A servo motor's encoder needs a sealed housing at the rear that also carries its cable connector. Datum: the joint face, z = 0, rearward positive; y points up from the shaft axis, x across, to the left as seen from the rear.

Requirements:
- Fits over a 71 mm spigot, 2.5 long, with a 1.5 O-ring round it.
- Held by four M4 screws at (40.5, 24.5) and every quarter turn.
- Clears a board 57 across, whose plug and wires reach z = 21.
- Carries a receptacle with a 24 mm square flange and gasket on a flat at y = 39, centred at x = 15, z = 14. Four M3 screws stand 18 apart; its 12 mm rear barrel reaches 5 mm below the flange.
- IP67 with the plug mated; about 100 °C.
- Survives parcel transport and plugging by hand.
- 6,000 a year.

A closed pot with a side pad suits die casting in A380: the core draws forward, and a slide forms the receptacle's hole and leads for its threads. The mouth is turned to 71 mm, with a step 1.2 deep that squeezes the O-ring by 20 %.

The receptacle sets the length. Its flange ends at z = 14 + 12 = 26, and so does the cover. With a 2.5 mm end wall the room is 23.5 deep, enough for wires that reach 21.

The side wall is about 4 mm, but under the pad's threads it thickens to 8 or more. The M3 holes, 6.8 deep to the drill's point, thus stay blind. But the thread at x = 6, z = 5 passes close to the mouth's 71 mm bore, which is 2.7 deep: 5 - 1.5 - 2.7 leaves 0.8 mm, too thin to trust in a casting that may have pores. The four M3 screws therefore go in with a sealing thread-locker. The pad is milled flat for the gasket, and its hole is 13 mm for the 12 mm barrel. A 4 mm flange with four lugs spreads the M4 screws' load outside the seal.

The part in CadQuery (millimetres):

```python
"""Encoder cover.

Here z points forward: the joint face is at z = -172, and the cover ends at z = -198. x and y are the brief's.
"""

from math import cos, radians, sin, tan
import cadquery as cq

SIDE = 100
STOCK = 0.5
SEAL_WIDE = 2
SEAL_DEEP = 1.2
THREADS = {2.5: (2.05, 0.45, 2.9), 3: (2.5, 0.5, 3.4), 4: (3.3, 0.7, 4.5), 5: (4.2, 0.8, 5.5), 8: (6.8, 1.25, 9)}
DRILL_POINT = 140
ROUND_R = 43
LUG_BLEND = 3
LUG_X, LUG_Y, LUG_SCREW = 44.5, (14, 28.5), (40.5, 24.5)
BRACKET_END = -172
COVER_SPIGOT_D = 71
COVER_SPIGOT_Z = -174.5
COVER_FLANGE_Z, COVER_END, COVER_R, COVER_BORE_R, COVER_WALL = -176, -198, 39, 35, 2.5
SIGNAL_X, SIGNAL_Z, SIGNAL_Y, SIGNAL_PAD, SIGNAL_SCREWS, SIGNAL_HOLE_D = 15, -186, 39, 24, 18, 13
SIGNAL_PAD_UNDER, SIGNAL_PAD_LEAD_IN = 31, 1.2


def polar(r, angle):
    return r * cos(radians(angle)), r * sin(radians(angle))


def lean(depth, angle):
    return depth * tan(radians(angle))


def level(z):
    return cq.Workplane("XY", origin=(0, 0, z))


def corners(long, wide, x=0):
    return [(x + i * long / 2, j * wide / 2) for i in (1, -1) for j in (1, -1)]


LUGS = [(x, y) for x, y in (
    (LUG_SCREW[0], LUG_SCREW[1]),
    (-LUG_SCREW[1], LUG_SCREW[0]),
    (-LUG_SCREW[0], -LUG_SCREW[1]),
    (LUG_SCREW[1], -LUG_SCREW[0]),
)]
M3_HOLE = (3, 5.5, 6.3)


def turned(*points):
    """A closed outline of (radius, z), revolved about z."""
    return cq.Workplane("XZ").polyline(points).close().revolve(360, (0, 0, 0), (0, 1, 0))


def tapped(d, thread_deep, drill_deep):
    """A blind tapped hole that goes down from z = 0."""
    core = THREADS[d][0] / 2
    return turned((0, 0), (d / 2, 0), (d / 2, -thread_deep), (core, -thread_deep), (core, -drill_deep),
                  (0, -drill_deep - lean(core, 90 - DRILL_POINT / 2)))


def taper_pin(d, z0, z1, draft):
    """A cast boss or cored hole: d across at z0, narrowing toward z1."""
    return turned((0, z0), (d / 2, z0), (d / 2 - lean(abs(z1 - z0), draft), z1), (0, z1))


def seal_recess(d, mouth, deep, way):
    """The bore that takes a spigot, with the recess for its O-ring; way is the direction into the piece."""
    r, seat = d / 2, mouth + way * SEAL_DEEP
    return turned((0, mouth), (r + SEAL_WIDE, mouth), (r + SEAL_WIDE, seat), (r + 0.3, seat), (r, seat + way * 0.3),
                  (r, mouth + way * deep), (0, mouth + way * deep))


def lug_flange(z, thick):
    """The round rear section with its four screw lugs, which are blended in at their roots."""
    lug = (
        cq.Workplane("XY", origin=(LUG_X - 10, sum(LUG_Y) / 2, z))
        .rect(20, LUG_Y[1] - LUG_Y[0])
        .extrude(-1)
        .edges("|Z")
        .fillet(1.5)
    )
    outline = level(z).circle(ROUND_R).extrude(-1)
    for k in range(4):
        outline = outline.union(lug.rotate((0, 0, 0), (0, 0, 1), 90 * k))
    return (
        outline.faces(">Z").wires().toPending()
        .offset2D(LUG_BLEND)
        .offset2D(-LUG_BLEND)
        .extrude(-thick, combine=False, taper=1)
    )


def signal_plane(y):
    """Looks down on the motor: x runs along the shaft, y across it."""
    return cq.Workplane(cq.Plane(origin=(SIGNAL_X, y, SIGNAL_Z), xDir=(0, 0, 1), normal=(0, 1, 0)))


def cover_room():
    front, floor = BRACKET_END + STOCK, COVER_END + COVER_WALL
    room = taper_pin(2 * COVER_BORE_R, front, floor, 1.5).edges("<Z").fillet(1.5)
    # The wall is thick under the receptacle, for its four threads
    wall = (
        cq.Workplane("XY", origin=(SIGNAL_X + 2, SIGNAL_PAD_UNDER + 6 - 0.6, floor - 1))
        .rect(SIGNAL_PAD + 7, 12)
        .extrude(COVER_SPIGOT_Z - floor + 1, taper=1.5)
    )
    return room.cut(wall)


def cut_pins(casting):
    """What the slide cores in the pad: the receptacle's hole, and a lead for each thread."""
    top = 5
    hole = taper_pin(SIGNAL_HOLE_D, top, SIGNAL_PAD_UNDER - SIGNAL_Y - 2, 3).val()
    lead = taper_pin(2.9, top, -M3_HOLE[1], 2).val()
    return (
        casting.copyWorkplane(signal_plane(SIGNAL_Y))
        .pushPoints([(0, 0)])
        .cutEach(lambda loc: hole.moved(loc), True)
        .copyWorkplane(signal_plane(SIGNAL_Y))
        .pushPoints(corners(SIGNAL_SCREWS, SIGNAL_SCREWS))
        .cutEach(lambda loc: lead.moved(loc), True)
    )


def cover_casting():
    front, top = BRACKET_END + STOCK, SIGNAL_Y + STOCK
    casting = taper_pin(2 * COVER_R, COVER_FLANGE_Z, COVER_END, 1).edges("<Z").fillet(1.2)
    # The receptacle's pad runs out into the round
    left, right = SIGNAL_X - SIGNAL_PAD / 2 - 0.4, SIGNAL_X + SIGNAL_PAD / 2 + 0.4
    pad = (
        level(front)
        .moveTo(*polar(COVER_R - 1, 36))
        .lineTo(left, 20)
        .lineTo(left, top + 0.3)
        .lineTo(right, top + 0.3)
        .lineTo(right, 31)
        .tangentArcPoint(polar(COVER_R - 1, 36), relative=False)
        .close()
        .extrude(COVER_END - front, taper=1)
    )
    casting = casting.union(pad).union(lug_flange(front, front - COVER_FLANGE_Z))
    return cut_pins(casting.cut(cover_room()))


floor = COVER_SPIGOT_Z - 0.2
thread = tapped(*M3_HOLE).val()
cover = (
    cover_casting()
    .cut(level(BRACKET_END).circle((SIDE + 20) / 2).extrude(1))
    .cut(seal_recess(COVER_SPIGOT_D, BRACKET_END, BRACKET_END - floor, -1))
    .cut(taper_pin(2 * (SIGNAL_PAD_UNDER + SIGNAL_PAD_LEAD_IN), floor, floor - 2 * SIGNAL_PAD_LEAD_IN, 45))
    .cut(signal_plane(SIGNAL_Y).center(0, 2.5).rect(SIGNAL_PAD + 10, SIGNAL_PAD + 6).extrude(6))
)
cover = cover.copyWorkplane(level(BRACKET_END)).pushPoints(LUGS).hole(THREADS[4][2], 6)
cover = (
    cover.copyWorkplane(signal_plane(SIGNAL_Y))
    .pushPoints([(0, 0)])
    .hole(SIGNAL_HOLE_D, SIGNAL_Y - SIGNAL_PAD_UNDER + 2)
    .copyWorkplane(signal_plane(SIGNAL_Y))
    .pushPoints(corners(SIGNAL_SCREWS, SIGNAL_SCREWS))
    .cutEach(lambda loc: thread.moved(loc), True)
)

result = cover
```
